Please design the driver's seat for a 1/15 radio-controlled kart, 200 a year. It should look like a racing bucket, and it also ties the steering servo to the floor.

Datum: top of the floor pan, under the front axle; y runs rearward, z up. The pan is 0.6 mm thick. M1.6 × 4 screws come up through it at (±6, 26.8) and (0, 52). The servo's rear lug has its hole at (0, 26) and its underside at z = 8. An M1.6 × 8 screw must go up through your part and the lug into a plate above, and it is fitted before the floor.

The gearmotor's front face is at y = 63, and the battery cage's wall is 17 mm to the right of centre. People will pick up the 55 g kart by the seat, so allow for a 2 N snatch. Indoor use.

The seat has to be a thin shell and a bracket at once. At 200 a year I print it in PLA, base down, with supports under the shallow front, the servo's post and the lowest 4 mm of the sides and back, which leave the floor almost level.

The bucket is a 1 mm wall that rises from a small flat floor to a rounded rim, about 7 mm up in front and 20.5 mm at the back. It leans back to about y = 61.5, short of the motor.

A 1 mm wall can't hold a thread, so a 3.4 mm foot stands at each floor screw and merges into the shell. Each has a 1.3 mm hole 3.9 mm deep. The screw enters 3.4 mm, so it never bottoms.

The servo's post ends at z = 8, under the lug, and is 3.6 mm tall. Its hole is 1.8 mm, so the long screw passes freely and threads only in the plate above. A wider recess below takes the screw's head.

The model, in CadQuery:

```python
"""Seat. A thin bucket with a rounded rim. Origin: its underside, under the front axle."""

import cadquery as cq

HEAD_D = 3.0
PILOT_D, CLEAR_D, EYE_D = 1.3, 1.8, 3.4
FLOOR_Z = 3
PAN_T = 0.6
FLOOR_TOP = FLOOR_Z + PAN_T
LUG_Z = 11.6
LUG_Y = (2, 26)
SEAT_T = 1
SEAT_RIBS = (
    ((0, 39), (0, 32), (0, 25.3, 10.1)),
    ((2.4, 39), (4.2, 32), (4.6, 25.3, 10.1)),
    ((4.4, 39.1), (7.8, 32.3), (8.6, 25.6, 10.1)),
    ((5.5, 39.4), (10.4, 33.3), (11.7, 26.9, 10.1)),
    ((6.2, 40), (12, 35.3), (13.1, 30.6, 10.3)),
    ((6.5, 40.8), (12.7, 38.4), (13.4, 36.4, 11.5)),
    ((6.6, 41.6), (13, 41.6), (13.6, 42, 14)),
    ((6.5, 42.4), (12.8, 44.8), (13.9, 47.2, 17.7)),
    ((6.2, 43.2), (12.1, 47.6), (14.3, 52.4, 22.1)),
    ((5.6, 43.8), (10.7, 50), (13.3, 56.5, 23.8)),
    ((4.4, 44.1), (8.2, 51.6), (9.8, 59.6, 23.7)),
    ((2.4, 44.2), (4.3, 52.3), (5, 60.7, 23.7)),
    ((0, 44.2), (0, 52.5), (0, 61, 23.7)),
)
SEAT_POST_Z, SEAT_HOLE_DEPTH = 8, 3.9
SEAT_SCREWS = ((6, 26.8), (-6, 26.8), (0, 52))
Z = cq.Vector(0, 0, 1)


def seat_point(rib, along):
    """A point in the middle of the seat's wall, along a rib from the floor (0) to the rim (1); z counts from the seat's underside."""
    floor, knee = cq.Vector(*rib[0], SEAT_T / 2), cq.Vector(*rib[1], SEAT_T / 2)
    rim = cq.Vector(*rib[2]) - Z * FLOOR_TOP
    return floor * (1 - along) ** 2 + knee * (2 * along * (1 - along)) + rim * along ** 2


def seat_ring(along, inward, onward=0):
    """A closed curve round the seat, set off from the middle of the wall: inward toward the driver, onward past the rim."""
    ribs = [*SEAT_RIBS, *(tuple((-p[0], *p[1:]) for p in rib) for rib in SEAT_RIBS[-2:0:-1])]
    points = []
    for k, rib in enumerate(ribs):
        up = (seat_point(rib, along + 1e-6) - seat_point(rib, along - 1e-6)).normalized()
        across = seat_point(ribs[(k + 1) % len(ribs)], along) - seat_point(ribs[k - 1], along)
        normal = up.cross(across).normalized()
        points.append(seat_point(rib, along) + normal * inward + across.normalized().cross(normal) * onward)
    edge = cq.Edge.makeSpline(points, periodic=True, parameters=list(range(len(points) + 1)))
    return cq.Wire.assembleEdges([edge])


steps, half = [k / 6 for k in range(7)], SEAT_T / 2
outside, inside = [seat_ring(t, -half) for t in steps], [seat_ring(t, half) for t in steps]
lip = [outside[-1], seat_ring(1, -0.7 * half, 0.6 * half), seat_ring(1, 0.7 * half, 0.6 * half), inside[-1]]
skins = [
    face
    for rings in (outside, lip, inside)
    for face in cq.Solid.makeLoft(rings).Faces()
    if face.geomType() != "PLANE"
]
floors = [cq.Face.makeFromWires(rings[0]) for rings in (outside, inside)]
bucket = cq.Solid.makeSolid(cq.Shell.makeShell([*skins, *floors])).fix()

seat = cq.Workplane(obj=bucket)
for x, y in SEAT_SCREWS:        # feet, which end inside the wall
    line = cq.Edge.makeLine(cq.Vector(x, y, -1), cq.Vector(x, y, 40))
    hits = [v.Center() for v in line.intersect(bucket).Vertices()]
    under, over = sorted(hits, key=lambda p: p.z)[:2]
    skin = bucket.facesIntersectedByLine((x, y, -1), (0, 0, 1))[0]
    below = (
        cq.Workplane(cq.Plane((under + over) * 0.5, normal=skin.normalAt(under)))
        .rect(60, 60)
        .extrude(40)
    )
    base = cq.Workplane(origin=(x, y, 0))
    foot = base.circle(EYE_D / 2).extrude(12).intersect(below)
    seat = seat.union(foot).cut(base.circle(PILOT_D / 2).extrude(SEAT_HOLE_DEPTH))

# the post under the servo's rear lug
post = cq.Workplane(origin=(0, LUG_Y[1], SEAT_POST_Z - FLOOR_TOP))
seat = (
    seat.union(post.circle(EYE_D / 2).extrude(LUG_Z - SEAT_POST_Z))
    .cut(post.circle(CLEAR_D / 2).extrude(LUG_Z - SEAT_POST_Z))
    .cut(post.circle(HEAD_D / 2 + 0.1).extrude(-2))
)

result = seat
```
